- Side wall of a cryopump's vacuum vessel. Heights are from the inlet's sealing face.
- Below: the inlet flange has a 312.2 mm socket with its seat at 10 mm. Under the seat the flange's bore is 308 mm.
- Above: the top plate, 312 mm across, rests on the wall at 280 mm. Its 307.8 mm spigot reaches 3 mm down inside.
- At the rear, a 19 mm port tube enters radially, centred at 152 mm.
- Inside, a cold shield and its screw heads reach 299.3 mm across. They must stay at least 3 mm clear.
- Load: full vacuum inside, 0.1 MPa outside. During flushing, up to 20 kPa above atmosphere inside.
- Base pressure below 1e-7 Pa; up to 70 °C. All joints are leak-tight and permanent.
- 300 a year.

The wall has to be round enough to enter a socket with 0.2 mm clearance, and clean enough for 1e-7 Pa. I make it from one sheet of 304 stainless: laser cut, rolled, seam welded and later electropolished. At 300 a year this needs no tooling.

Outside it is 312 mm, to suit the socket. With a 2 mm wall the bore is 308 mm, level with the flange's bore, and 4.3 mm clear of the shield's screw heads. The length is 280 - 10 = 270 mm.

Outside pressure could buckle a thin cylinder. This one should collapse at about 2.42 × 193,000 × (2/312)^2.5 / (270/312) = 1.8 MPa, 18 times atmosphere. That margin also covers the slight ovality of a rolled shell.

The side port's hole is 19.2 mm, 142 mm above the lower edge. It is drilled after rolling, so that it stays round and points at the axis.

The model, in build123d:

```python
"""Shell. z = 0 is its lower edge, 10 mm above the inlet's sealing face."""

from build123d import *

WELD = 0.2
SHELL_D, SHELL_T, SHELL_Z = 312, 2, 10  # walls and weld sockets
BASE_Z = 285
SOCKET = 5
SHELL_H = BASE_Z - SOCKET - SHELL_Z
CF_TUBE = 19
CF_Z = 152
RIGHT = Rot(0, 90, 0)


def disc(d, z0, z1, mode=Mode.ADD):
    with Locations((0, 0, (z0 + z1) / 2)):
        Cylinder(d / 2, abs(z1 - z0), mode=mode)


def bore(d, z0, z1, at=((0, 0),)):
    with Locations(*at):
        disc(d, z0, z1, Mode.SUBTRACT)


def cross_hole(d, z, start, end, angles=(0,)):
    bore(d, start, end, [Pos(0, 0, z) * Rot(0, 0, a) * RIGHT for a in angles])


with BuildPart() as p:
    disc(SHELL_D, 0, SHELL_H)
    bore(SHELL_D - 2 * SHELL_T, 0, SHELL_H)
    cross_hole(CF_TUBE + WELD, CF_Z - SHELL_Z, 0, SHELL_D, [90])

result = p.part
```
